- Fixed axle for a track roller under a firefighting robot.
- It stands between two flat cheeks 60 mm apart, each 5 mm thick with an 8.5 mm hole. It must also keep the cheeks at that distance.
- Two sealed ball bearings, 15 x 32 x 9 mm, carry the roller. Measured from either cheek, each bearing lies between 4 and 13 mm.
- Inner rings stand still and must not creep.
- Worst load: 1.74 kN across the axle, when the robot balances on one roller each side.
- Mud, water and grit; rollers are changed in the field with a hexagon key from outside the cheeks.
- 1,080 a year.

At 1,080 a year this should be a simple bar part, so it is turned and tapped from drawn 303 stainless, which cuts freely and needs no coating in the wet.

The length is the cheeks' spacing, 60 mm, so tightening the end screws clamps the axle and sets the gap. A 19 mm middle, 34 mm long, gives each bearing a shoulder 13 mm from its cheek. The seats are 15.01 mm, a light press that keeps the inner rings from creeping.

Each end is tapped M8, 14 mm deep. A 16 mm screw through the 5 mm cheek uses 11 mm of it. The thread hollows the seat, so that is the section to check. Half the load, 871 N, acts 8.5 mm from the cheek and makes 7,400 N mm. Over a 15 mm bar with an 8 mm hole that is 7,400/304 = 24 MPa. Both ends are alike, so the axle cannot be fitted the wrong way round.

CAD program (CadQuery, mm):

```python
"""Roller axle."""

import cadquery as cq

PITCH = {3: 0.5, 4: 0.7, 5: 0.8, 6: 1, 8: 1.25, 10: 1.5, 12: 1.75, 16: 2}
TAP_DRILL = {3: 2.5, 4: 3.3, 5: 4.2, 6: 5, 8: 6.8, 10: 8.5, 12: 10.2}
TIGHT = 0.01  # a shaft's seat over its bearing's bore, k6
ROLLER_THREAD = (8, 14)
FRAME_GAP = 60
SEAT = 15 + TIGHT
COLLAR, COLLAR_START, COLLAR_END = 19, 13, 47
EDGE = 0.5


def tapping(m, depth):
    """A blind tapped hole from z = 0 down, with the drill's run-out and point."""
    core, drilled = TAP_DRILL[m] / 2, depth + 2 * PITCH[m]
    return (
        cq.Workplane("XZ")
        .polyline([(0, 0), (m / 2, 0), (m / 2, -depth), (core, -depth), (core, -drilled), (0, -drilled - 0.6 * core)])
        .close()
        .revolve(360, (0, 0), (0, 1))
    )


seats = cq.Workplane("XY").circle(SEAT / 2).extrude(FRAME_GAP).edges("%CIRCLE").chamfer(EDGE)
collar = (
    cq.Workplane("XY")
    .workplane(offset=COLLAR_START)
    .circle(COLLAR / 2)
    .extrude(COLLAR_END - COLLAR_START)
    .edges("%CIRCLE")
    .chamfer(EDGE)
)
hole = tapping(*ROLLER_THREAD)

result = (
    seats.union(collar)
    .cut(hole.translate((0, 0, FRAME_GAP)))
    .cut(hole.rotate((0, 0, 0), (1, 0, 0), 180))
)
```
